A welding torch must be held beside a robot's tool axis, and this arm carries it there. From the centre of the tool face, the torch's axis passes a point 169 mm out and 147 mm forward, tilted by 15° so that the torch's front end leans in toward the tool axis. The arm starts in an adapter's slot, 22.1 mm wide and 2 mm deep, whose floor lies 11 mm in front of the face. Two M5 screws come through that floor, 8.5 mm to either side of the centre, and reach 9 mm beyond it. At the far end the torch clamp offers a tongue 8.9 mm thick and 30 mm high, from 45 to 76 mm off the torch's axis. It has 4.5 mm holes at 53 mm (8 mm above and below the middle) and at 69 mm. Allow for 50 N at the torch. Spatter is common. One per robot, 300 a year.

Stiffness decides this piece, since the seam follows every movement of the torch. A cranked bar of 6061-T6, 30 mm deep and 22 mm thick, is milled from flat bar. Under 50 N at a lever of about 217 mm it bends by roughly 0.05 mm in its own plane and 0.1 mm sideways. The stress stays below 10 MPa.

The 22 mm thickness fits the adapter's slot, which fixes the direction, so the two M5 screws only have to clamp. Their threads are 10.5 mm deep.

The bar leaves the face squarely, slants outward, and turns at the end to the torch's 15°. A 9 mm slot there makes a fork for the tongue. Its cheeks are 6.5 mm thick. Three M4 screws enter through counterbores in one cheek and hold in threads in the other.

Seven 12 mm holes along the slanted leg take out about 37 g. The bends have 10 mm radii, and the bracket is tumbled and anodised.

The part in CadQuery (millimetres):

```python
"""Torch bracket."""

import math
import cadquery as cq

ADAPTER_T = 13
ADAPTER_SLOT = 2
BRACKET_T, BRACKET_W, BRACKET_KNEE, BRACKET_END, TONGUE_T, TONGUE_L = 22, 30, 90, 45, 9, 31
CLAMP_AT = (169, 0, 147)
CLAMP_TILT = 15
PITCH = {2: 0.4, 2.5: 0.45, 3: 0.5, 4: 0.7, 5: 0.8, 6: 1, 8: 1.25}
CLEAR = {2: 2.4, 2.5: 2.9, 3: 3.4, 4: 4.5, 5: 5.5, 6: 6.6, 8: 9}
DRILL_POINT = 140

CLAMP = cq.Workplane("XZ", origin=CLAMP_AT).transformed(rotate=(0, 0, CLAMP_TILT))


def tip(d):
    return d / 2 / math.tan(math.radians(DRILL_POINT / 2))


BRACKET_BOLTS = (-8.5, 8.5)
BRACKET_FOOT = ADAPTER_T - ADAPTER_SLOT
BRACKET_LINE = [
    cq.Vector(0, 0, BRACKET_FOOT),
    cq.Vector(0, 0, BRACKET_FOOT + 13),
    *(CLAMP.plane.toWorldCoords((-x, 0, 0)) for x in (BRACKET_KNEE, BRACKET_END)),
]
TONGUE_BOLTS = [(-BRACKET_END - 8, -8), (-BRACKET_END - 8, 8), (-BRACKET_END - 24, 0)]
FORK_CHEEK, TONGUE_SEAT = (BRACKET_T - TONGUE_T) / 2, 2


def bracket_profile():
    """The cranked bar, seen from the side."""
    ways = [(b - a).normalized() for a, b in zip(BRACKET_LINE, BRACKET_LINE[1:])]
    mitres = [
        (u + v).cross(cq.Vector(0, 1, 0)) * (BRACKET_W / 2 / (1 + u.dot(v)))
        for u, v in zip(ways[:1] + ways, ways + ways[-1:])
    ]
    corners = [p - m for p, m in zip(BRACKET_LINE, mitres)] + [p + m for p, m in zip(BRACKET_LINE, mitres)][::-1]
    return [(p.x, p.z) for p in corners]


# cranked bar, with its four bends rounded
bracket = (
    cq.Workplane("XZ")
    .polyline(bracket_profile())
    .close()
    .extrude(BRACKET_T / 2, both=True)
    .edges("|Y and (not <Z) and (not >Z) and (not >X)")
    .fillet(10)
)

# fork for the tongue
fork_l = BRACKET_END + TONGUE_L + 1
bracket = bracket.cut(
    CLAMP.center(-fork_l / 2, 0).rect(fork_l, 2 * BRACKET_W).extrude(TONGUE_T / 2, both=True)
)

# tapped holes in the foot
tap_drill = 5 - PITCH[5]
tap_drilled = 10.5 + 1.7 * PITCH[5]
foot_tap = (
    cq.Workplane("XZ")
    .polyline([
        (0, 0),
        (5 / 2, 0),
        (5 / 2, 10.5),
        (tap_drill / 2, 10.5),
        (tap_drill / 2, tap_drilled),
        (0, tap_drilled + tip(tap_drill)),
    ])
    .close()
    .revolve(360, (0, 0, 0), (0, 1, 0))
)
for x in BRACKET_BOLTS:
    bracket = bracket.cut(foot_tap.translate((x, 0, BRACKET_FOOT)))

# row of holes along the arm: the first goes through, the others are blind
arm = (BRACKET_LINE[2] - BRACKET_LINE[1]).normalized()
row = [BRACKET_LINE[1] + arm * (26 + 15 * k) for k in range(7)]
bracket = bracket.cut(
    cq.Workplane("XZ").center(row[0].x, row[0].z).circle(12 / 2).extrude(BRACKET_T, both=True)
)
blind_hole = (
    cq.Workplane("XY")
    .polyline([(0, 0), (12 / 2, 0), (12 / 2, 16), (0, 16 + tip(12))])
    .close()
    .revolve(360, (0, 0, 0), (0, 1, 0))
)
for p in row[1:]:
    bracket = bracket.cut(blind_hole.translate((p.x, -BRACKET_T / 2, p.z)))

# tongue bolts: tapped in the far cheek, clear and seated in the near one
bracket = (
    bracket.copyWorkplane(CLAMP.workplane(offset=BRACKET_T / 2))
    .pushPoints(TONGUE_BOLTS)
    .circle(4 / 2)
    .cutBlind(-BRACKET_T)
    .pushPoints(TONGUE_BOLTS)
    .circle(CLEAR[4] / 2)
    .cutBlind(-FORK_CHEEK)
    .pushPoints(TONGUE_BOLTS)
    .circle(8 / 2)
    .cutBlind(-TONGUE_SEAT)
)

result = bracket
```
